Beside the bowl of a laboratory granulator, a 16 kg chopper motor overhangs the cabinet and is propped by a bracket on the frame's deck rail, which is the part wanted here, 30 a year. The rail runs between two posts of 40 mm square 304 tube that stand 305 mm apart, flush with their outer faces, under a drive plate that overlaps its top; two M8 bolts come from outside through the 4.76 mm bracket and the 1.9 mm skin, 84.1 and 184.1 mm behind the front post and 20 mm below the plate, and their 13 mm locknuts can be reached only from inside the cabinet. The bowl's flange takes the motor's tilt, while the rail is to take its whole weight, doubled for a jolt on a door sill: 16 × 9.81 × 2 = 314 N.

The bolts should clamp one wall only. Through both walls of a tube they would squeeze the hollow section, so each has a 9 mm hole in the outer wall and, opposite, a 22 mm hole in the inner wall. The locknut and its socket pass through the larger hole and tighten against the inside of the outer wall.

The rail is 304 tube, 40 × 40 × 3 mm, the same section as the posts, so its faces lie flush with theirs. It is sawn to 305 mm, drilled, welded in, and passivated with the frame.

The holes sit at mid-height, where they cost little in vertical bending: about 3% of the section's stiffness. With 157 N at each bolt, the moment at the rear hole is 17 N m even if the ends were free to turn, and 17,000 × 20 / 92,400 gives about 4 MPa.

The model, in build123d:

```python
"""Stay rail. The chopper motor's bracket is bolted to its outer wall; nuts and socket go in through the inner one.
z runs back along the rail from the front post, x points out of the cabinet, and y is up."""

from build123d import *

SKIN = 1.9
RISER_X = 345
TUBE, TUBE_WALL, TUBE_R = 40, 3, 5
INSET = SKIN + TUBE / 2
FRONT_X = INSET
MID_X = RISER_X + INSET
BOWL_X = 176
STAY_BOLTS, SOCKET_HOLE = 100, 22
UP = (0, 0, 1)
REAR = (1, 0, 0)
ON_BASE = (Align.CENTER, Align.CENTER, Align.MIN)


def rounded(w, h, r, plane=Plane.XY):
    with BuildSketch() as sketch:
        RectangleRounded(w, h, r)
    return plane * sketch.sketch


def boss(d, length, *places, way=UP, mode=Mode.ADD):
    with Locations(*[Plane(origin=p, z_dir=way).location for p in places or [(0, 0, 0)]]):
        Cylinder(d / 2, length, align=ON_BASE, mode=mode)


def drill(d, depth, *places, way=UP):
    boss(d, depth, *places, way=way, mode=Mode.SUBTRACT)


def square_tube(length, size=TUBE, wall=TUBE_WALL, r=TUBE_R):
    extrude(rounded(size, size, r), length)
    extrude(rounded(size - 2 * wall, size - 2 * wall, r - wall), length, mode=Mode.SUBTRACT)


STAY_HOLES = [(-TUBE / 2, 0, BOWL_X - FRONT_X - TUBE / 2 + k * STAY_BOLTS / 2) for k in (-1, 1)]

with BuildPart() as part:
    square_tube(MID_X - FRONT_X - TUBE)
    drill(9, TUBE, *STAY_HOLES, way=REAR)
    drill(SOCKET_HOLE, TUBE_WALL, *STAY_HOLES, way=REAR)

result = part.part
```
